- Joins a drone's domed cover to the flat deck beneath it.
- Datum: the deck's centre, at mid-thickness. The deck's top is 1 mm above it and its edge is at a radius of 105 mm.
- Deck: 2 mm thick, with a 3.2 mm hole at a radius of 100 mm. The screw comes from below.
- Cover: 1 mm thick. Its inner face is a sphere of 107 mm radius about the datum, and its rim lies 10 mm above the datum. Its hole lies on a line that rises outward from the datum at 10 degrees.
- Both screws are tapping screws, 2.9 x 9.5 mm.
- Inward, a cable grommet reaches out to a radius of 81 mm.
- Load: the 80 g cover at 18 g, shared by four, and repeated removal.
- 800 a year.

The lug needs a flat foot, a spherical outer face and two holes at an odd angle to each other. Printing in PA12 makes all of that in one step, and 800 small pieces a year don't justify a mould.

It is a block 10 mm wide and 24 mm high, starting 95 mm from the axis. Its outer face is the cover's own 107 mm sphere, so the thin cover is backed all round the screw and isn't pulled out of shape.

Both holes are 2.2 mm pilots, 9 mm deep, in which the screws cut their thread. The deck's screw reaches in 7.5 mm and the cover's 8.5 mm. The upright hole ends about 6 mm below the sloping one, so the screws can't meet. There is 3.9 mm of nylon either side of each hole, which keeps it from splitting. The load, about 3.5 N, is small. Repeated removal wears the cover's thread more: the screw is started by hand in its old thread, and a lug that no longer grips is replaced. The two inner upright edges are rounded to 2 mm.

CAD program (build123d, mm):

```python
"""Dome lug. The origin is the datum, X runs outward and Z is up; the outer face is the cover's inside."""

from math import cos, radians, sin
from build123d import *

THIN, THICK = 2, 3  # the two sheets
TAPPING_PILOT = 2.2
ARM_Z = 368
CLAMP_H = 15
DECK_SPACER = 10
LONG_SPACER = 38
DOME_R = 108
DOME_WALL = 1
DOME_Z = 437
DOME_SCREW_RISE = 10
LUG_FROM, LUG_W, LUG_H, LUG_SCREW_R, LUG_PILOT = 95, 10, 24, 100, 9
HUB_TOP = ARM_Z + CLAMP_H + THIN
DECK_TOP = HUB_TOP + DECK_SPACER + THICK
AVIONICS_TOP = DECK_TOP + LONG_SPACER + THIN


def toward(point, way, x_dir=None):
    return Location(Plane(origin=point, x_dir=x_dir, z_dir=way))


def on_dome(angle, radius, rise=DOME_SCREW_RISE):
    way = Vector(cos(radians(rise)), 0, sin(radians(rise)))
    return Rot(0, 0, angle) * toward(way * radius, way)


foot = AVIONICS_TOP - DOME_Z
with BuildPart() as lug:
    with Locations((LUG_FROM, 0, foot)):
        Box(DOME_R - LUG_FROM, LUG_W, LUG_H, align=(Align.MIN, Align.CENTER, Align.MIN))
    fillet(lug.edges().filter_by(Axis.Z).group_by(Axis.X)[0], 2)
    Sphere(DOME_R - DOME_WALL, rotation=(0, 0, 180), mode=Mode.INTERSECT)
    with Locations((LUG_SCREW_R, 0, foot), on_dome(0, DOME_R - DOME_WALL)):
        Hole(TAPPING_PILOT / 2, LUG_PILOT)

result = lug.part
```
